The upper body of a delivery robot, 45 kg with its load of food, stands on a floor plate that lifts off with it and keeps spilled drinks out of the electronics below; 2,000 are made a year. From the plate's centre, four locating studs with 9 mm shoulders come up at (±72, ±106) mm, and four 15.9 mm square frame bars lie on top at x ±40, from y ±24 outward, with M6 threads at y ±36 and ±84, and take their load at y ±226. A connector's 38 x 10 mm nose points down through the centre, and its sealing flange covers 72 x 28 mm on top, with M3 screws at x ±30; a foam ring, radius 151 to 159, seals underneath on a cover of radius 168, and a hand may lean with 200 N, 160 mm to one side.

Spills decide the outline. The disc is 318 mm across, so its edge is flush with the foam ring: liquid runs off outside the seal and away over the cover. No hole stays open, since connector, bolts and studs with their nuts fill each one.

One bar carries at most about 360 N: a quarter of 640 N, and 200 N from the hand's tilt. That acts 120 mm beyond the studs, and between the bars' ends only the plate resists it: 43 N m on some 136 mm of 4.76 mm plate is about 84 MPa, roughly half the yield of 5052-H32 aluminium.

The stud holes are 9.6 mm, 0.6 over the shoulders, so that the body drops on without jamming. The connector's window is 40 x 12, and its M3 screws thread into the plate. It is laser cut and stays flat.

The model, in FreeCAD:

```python
"""Neck plate. The upper body's floor and drip plate: connector, bolts and studs with their nuts close all its holes, and a spill runs off its edge, outside the foam ring and over the cover."""

import FreeCAD as App
import Part
from FreeCAD import Vector

SIDES = (1, -1)
LOW_PIN_X, LOW_PIN_Y = 72, 106
PLATE_T = 4.76
NECK_PLATE_R = 159
PILOT_HOLE = 9.6
PLUG_NOSE = (38, 10, 18)
PLUG_SCREW_X = 30
BAR_X = 40
UPRIGHT_BOLT_Y = (36, 84)
CLEAR = {3: 3.4, 4: 4.5, 5: 5.5, 6: 6.6}


def corners(x, y):
    return [(x, y), (-x, y), (-x, -y), (x, -y)]


def holes(d, places):
    """Round holes through the plate."""
    return [Part.makeCylinder(d / 2, PLATE_T + 2, Vector(x, y, -1)) for x, y in places]


POSTS = corners(LOW_PIN_X, LOW_PIN_Y)  # the locating studs
UPRIGHT_FEET = [place for y in UPRIGHT_BOLT_Y for place in corners(BAR_X, y)]
PLUG_FEET = [(side * PLUG_SCREW_X, 0) for side in SIDES]

plate = Part.makeCylinder(NECK_PLATE_R, PLATE_T)

length, width = PLUG_NOSE[0] + 2, PLUG_NOSE[1] + 2
opening = Part.makeBox(length, width, PLATE_T + 2, Vector(-length / 2, -width / 2, -1))
upright_edges = [e for e in opening.Edges if e.BoundBox.ZLength > PLATE_T]
opening = opening.makeFillet(2, upright_edges)

plate = plate.cut(
    [opening]
    + holes(PILOT_HOLE, POSTS)
    + holes(CLEAR[6], UPRIGHT_FEET)
    + holes(3, PLUG_FEET)
)

result = plate
Part.show(result)
```
